Two wound ring cores are stacked on a post in a radio tuner. One of these parts lies under the lower core and one, turned over, between the two. Heights are from the case floor.

- Post: brass hexagon, 5.5 mm across flats, 40 mm tall. The parts must stay on it while the stack is built.
- Lower core, wound: 34.2 mm outside, 26.2 mm high, 15.8 mm clear inside its turns. It must be centred by the parts, without harm to the wire's insulation.
- Upper core, wound: 26.2 mm outside, 11.2 mm clear inside. It rests on the upper part, and the post must reach at least 4 mm into it.
- About 1 kV peak between the two windings.
- Under the upper core the part must stand 150 °C.
- 6,000 a year, one design for both places.

Soft, insulating and good for 150 °C points to silicone rubber, pressed in a mould. Being soft, it can locate by interference without cutting into the wires.

The pad is 24 mm in diameter and 4 mm thick. Two pads and the lower core add up to 34.2 mm, so the post reaches 5.8 mm into the upper core. Four millimetres of rubber is also ample for 1 kV.

On one face stands a spigot, 5 mm long and 16.4 mm in diameter, tapering to 16.2. In the 15.8 mm opening between the turns it is squeezed by about half a millimetre and centres the core. Its tip is rounded by 1 mm to lead in, and its root has a 1 mm fillet where the wire bends over the core's edge.

The 5.8 mm bore is smaller than the hexagon's 6.35 mm corners, so it grips the post. Turned over, the same part fits the core's top.

The model, in OpenSCAD:

```openscad
// Toroid spacer. A rubber pad that grips the post's corners; its spigot is a push fit in the lower core's turns.

$fn = 96;

DISC_D = 24;
DISC_T = 4;
DISC_BORE = 5.8;
SPIGOT_D = 16.4;
SPIGOT_L = 5;

DISC_TAPER = 0.14;   // on diameter, over DISC_T
SPIGOT_TAPER = 0.2;  // on diameter, over SPIGOT_L
FILLET = 1;
eps = 0.01;

module disc_profile() {
    polygon([
        [0, 0],
        [DISC_D / 2, 0],
        [(DISC_D - DISC_TAPER) / 2, DISC_T],
        [0, DISC_T]
    ]);
}

// The spigot's flank runs on down through the disc to z = 0.
module spigot_profile() {
    polygon([
        [0, 0],
        [(SPIGOT_D + SPIGOT_TAPER * DISC_T / SPIGOT_L) / 2, 0],
        [(SPIGOT_D - SPIGOT_TAPER) / 2, DISC_T + SPIGOT_L],
        [0, DISC_T + SPIGOT_L]
    ]);
}

module spacer_profile() {
    difference() {
        // Fillet at the foot of the spigot
        offset(r = -FILLET) offset(delta = FILLET) {
            disc_profile();
            // Fillet around the tip of the spigot
            offset(r = FILLET) offset(delta = -FILLET) spigot_profile();
        }
        translate([-eps, -eps])
            square([DISC_BORE / 2 + eps, DISC_T + SPIGOT_L + 2 * eps]);
    }
}

module spacer() {
    rotate_extrude() spacer_profile();
}

spacer();
```
